Bolted to a tricycle's pedal or resting on its heel on a table, this is the foot of a show figure. Datum is the ankle axis.

The pedal's face lies 36 mm below it and has two M3 screws coming up, 6 and 58 mm ahead. The shank is 46 mm wide, ends in a 28 mm radius about the axis and swings 30° each way. Its round end is only two side walls with their plates, 17 mm and more off the middle; between them nothing but a 22 mm core round the pivot reaches below the axis. From 39 mm above the axis the shank has pads on its sides, 56 mm wide, 61.5 mm over their screw heads, and reaching 42 mm ahead and behind. Two joint plates flank it, each from 24 to 30.35 mm off the middle, with M5 threads 30 mm ahead and behind at axis height; the foot hangs on these. A 14 mm pivot passes through the sides, and so does a 5 mm stop pin 15 mm above it. The ankle can drag with 5.5 N m, which the pedal screws must bear. Six a year, indoors.

The drag puts about 5.5 N m/52 mm = 106 N on a pedal screw, more than a thread in a thin printed sole should take. So the screws pass through the sole into brass inserts set from above in 10 mm bosses. Tightening pulls each insert towards the 2.5 mm sole, whose 3.4 mm hole it can't pass.

The rest is a hollow PA12 shell, powder printed and painted, 68 mm wide and 176 mm long. Heel and instep are open from 71 mm ahead of the ankle backwards, to let the shank in and swing. The toe stays a closed box, which stiffens the sides.

Ribs tie the bosses to each other and to the side walls. They end 29.5 mm below the axis, 1.5 mm under the shank's round end. The bosses stand 2 mm higher, in the gap between the shank's side walls, and clear its core by 16.5 mm. Inside each cheek a raised pad backs the joint plate, and two M5 screws from outside hold it.

CAD program (FreeCAD, mm):

```python
"""Foot."""

import math
import FreeCAD as App
import Part
from FreeCAD import Vector

WALL = 2.5
THICK = 6.35
EDGE_R = 1.5
PLAY = 0.3  # round printed pieces, a side
M3_CLEAR = 3.4
M5_CLEAR = 5.5
INSERT_M3 = (4, 5)
DOWEL = 5
SIDES = (1, -1)  # left, right
PIVOT_D = 14
FORK_GAP = 1
STOP_R, PLATE_R, PLATE_LOBE = 15, 23, 8
LEG_W = 68
SHANK_W = 46
FOOT_OUTLINE = [(48, -36), (48, 24), (24, 34), (-56, 38), (-126, 6), (-128, -36)]
FOOT_OPEN, FOOT_SCREWS, SOLE_HOLES = (-71, -23), [(-30, 0), (30, 0)], [(0, -6), (0, -58)]
SOLE_Z = FOOT_OUTLINE[0][1]
PEDAL_BOSS, PEDAL_RIB = (10, 8.5), 6.5  # two M3 screws draw the pedal against the sole, into inserts behind it
FAR = 500


def polar(r, angle):
    return (r * math.cos(math.radians(angle)), r * math.sin(math.radians(angle)))


def pad(face, start, end):
    """Extrudes a face in the YZ plane along x, from start to end."""
    return face.translated(Vector(min(start, end), 0, 0)).extrude(Vector(abs(end - start), 0, 0))


def block(x, y, z):
    return Part.makeBox(abs(x[1] - x[0]), abs(y[1] - y[0]), abs(z[1] - z[0]), Vector(min(x), min(y), min(z)))


def bosses(axis, spots, d, start, end):
    """Cylinders along x, at spots (y, z), or along z, at spots (x, y)."""
    if axis == "x":
        return [Part.makeCylinder(d / 2, end - start, Vector(start, y, z), Vector(1, 0, 0)) for y, z in spots]
    return [Part.makeCylinder(d / 2, end - start, Vector(x, y, start)) for x, y in spots]


def outline(points):
    """A polygon in the YZ plane."""
    corners = [Vector(0, y, z) for y, z in points]
    return Part.Face(Part.makePolygon(corners + corners[:1]))


def belt(*circles):
    """The outline of a belt that runs anticlockwise round circles (y, z, r)."""
    pairs = list(zip(circles, circles[1:] + circles[:1]))
    normals = [math.degrees(math.atan2(b[1] - a[1], b[0] - a[0]) - math.acos((a[2] - b[2]) / math.dist(a[:2], b[:2]))) for a, b in pairs]
    on = lambda c, angle: Vector(0, *c[:2]) + Vector(0, *polar(c[2], angle))
    edges = []
    for k, (a, b) in enumerate(pairs):
        middle = normals[k - 1] + (normals[k] - normals[k - 1]) % 360 / 2
        edges.append(Part.Arc(on(a, normals[k - 1]), on(a, middle), on(a, normals[k])).toShape())
        edges.append(Part.LineSegment(on(a, normals[k]), on(b, normals[k])).toShape())
    return Part.Face(Part.Wire(edges))


def shifted(spots, dx, dy):
    return [(x + dx, y + dy) for x, y in spots]


def foot_plate_outline():
    return belt((*FOOT_SCREWS[0], PLATE_LOBE + 2), (0, -0.5, PLATE_R), (*FOOT_SCREWS[1], PLATE_LOBE + 2), (0, 0.5, PLATE_R))


def limb_blank(shape, width):
    """Rounds the two rims of a limb of the given width."""
    rims = [e for e in shape.Edges if abs(abs(e.CenterOfMass.x) - width / 2) < 0.01]
    return shape.makeFillet(EDGE_R, rims)


def fork_holes(pivot_z, screws):
    return (
        bosses("x", [(0, pivot_z)], PIVOT_D + 2 * PLAY, -FAR, FAR)
        + bosses("x", [(0, pivot_z + STOP_R)], DOWEL + 2 * PLAY, -FAR, FAR)
        + bosses("x", shifted(screws, 0, pivot_z), M5_CLEAR, -FAR, FAR)
    )


gap, half = SHANK_W / 2 + FORK_GAP, LEG_W / 2
inside = outline(FOOT_OUTLINE).makeOffset2D(-WALL, join=2)

foot = pad(outline(FOOT_OUTLINE), -half, half)
foot = foot.makeFillet(10, [e for e in foot.Edges if abs(e.CenterOfMass.x) < 0.01 and e.CenterOfMass.z > 0])
foot = foot.makeFillet(2.5, [e for e in foot.Edges if abs(e.CenterOfMass.x) < 0.01 and e.CenterOfMass.z < SOLE_Z + 0.01])
foot = limb_blank(foot, LEG_W)

room = (WALL - half, half - WALL)
foot = foot.cut(pad(inside, *room))
foot = foot.cut(block(room, (FOOT_OPEN[0], FAR), (FOOT_OPEN[1], FAR)))

# seats of the plates
seats = [pad(foot_plate_outline(), s * (gap + THICK), s * (half - 1)) for s in SIDES]
foot = foot.multiFuse(seats).removeSplitter()
for hole in fork_holes(0, FOOT_SCREWS):
    foot = foot.cut(hole)

# ribs and bosses for the pedal's screws
rib_z = (SOLE_Z + WALL, SOLE_Z + PEDAL_RIB)
ribs = [block((1 - half, half - 1), (y - WALL / 2, y + WALL / 2), rib_z) for _, y in SOLE_HOLES]
ribs.append(block((-WALL / 2, WALL / 2), [y for _, y in SOLE_HOLES], rib_z))
ribs += bosses("z", SOLE_HOLES, PEDAL_BOSS[0], SOLE_Z + WALL, SOLE_Z + PEDAL_BOSS[1])
foot = foot.multiFuse(ribs).removeSplitter()
for hole in bosses("z", SOLE_HOLES, INSERT_M3[0], SOLE_Z + WALL, SOLE_Z + PEDAL_BOSS[1]):
    foot = foot.cut(hole)
for hole in bosses("z", SOLE_HOLES, M3_CLEAR, SOLE_Z, SOLE_Z + WALL):
    foot = foot.cut(hole)

result = foot.removeSplitter()
Part.show(result)
```
